Both wheels of a 150 kg hand truck run on this one part, and its folding tracks swing on it. From the truck's middle, two brackets with 20 mm bores hold it at 165 to 174 mm on each side, each with an M5 set screw. The tracks' 20 mm bushes sit just inside them. The wheels' middles are at 221.5 mm, on ball bearings with 20 mm bores whose outermost faces are at 245.5 mm. A cap at each end must be able to press on that bearing's inner ring. Each wheel carries 910 N, and three times that at a kerb. In assembly the part is pushed through everything from one side. Rain and road dirt reach it. One per truck, 1,000 a year.

Since it goes in from one side through every bore, it has to be one plain diameter with no shoulder. I turn it 0.04 mm under 20 mm, so it slides through bearings and bushes, with 1 mm chamfers to lead it in.

The wheel's middle is 52 mm outside the middle of the bracket's bore. That gives 910 × 52 = 47 N m over a section modulus of 785 mm³, or 60 MPa, and 180 MPa at a kerb. C45 of this thickness yields at roughly 305 MPa, so a solid bar is enough without hardening.

It is 490.6 mm long. Each end stops 0.2 mm inside the bearing's face, so the cap clamps the bearing and not the bar. The ends are tapped M8, 18 mm deep, for the cap screws. Zinc plating protects it.

The model, in CadQuery:

```python
"""Axle."""

import cadquery as cq

PITCH = {3: 0.5, 4: 0.7, 5: 0.8, 6: 1, 8: 1.25, 10: 1.5}  # ISO 261 coarse threads
SLIP = 0.04
BEARINGS = {"6000": (10, 26, 8), "6001": (12, 28, 8), "6002": (15, 32, 9), "6004": (20, 42, 12), "6201": (12, 32, 10), "6204": (20, 47, 14), "6904": (20, 37, 9)}
AXLE_D = 20
TYRE_Y = 221.5
RIM_SEAT = 10  # from the wheel's middle to each bearing
HUB_HALF = RIM_SEAT + BEARINGS["6204"][2]
AXLE_END = TYRE_Y + HUB_HALF - 0.2


def tapping(d, thread):
    """What a drill leaves, down from z = 0: tapped so deep at d and on at the core size."""
    core = (d - PITCH[d]) / 2
    depth = thread + 3 * PITCH[d]
    return (
        cq.Workplane("XZ")
        .polyline([(0, 0), (d / 2, 0), (d / 2, -thread), (core, -thread), (core, -depth), (0, -depth - 0.36 * core)])
        .close()
        .revolve(360, (0, 0, 0), (0, 1, 0))
    )


end_hole = tapping(8, 18).translate((0, 0, AXLE_END))

axle = (
    cq.Workplane("XY")
    .circle((AXLE_D - SLIP) / 2)
    .extrude(AXLE_END, both=True)
    .faces("<Z or >Z")
    .edges()
    .chamfer(1)
    .cut(end_hole)
    .cut(end_hole.mirror("XY"))
)

result = axle
```
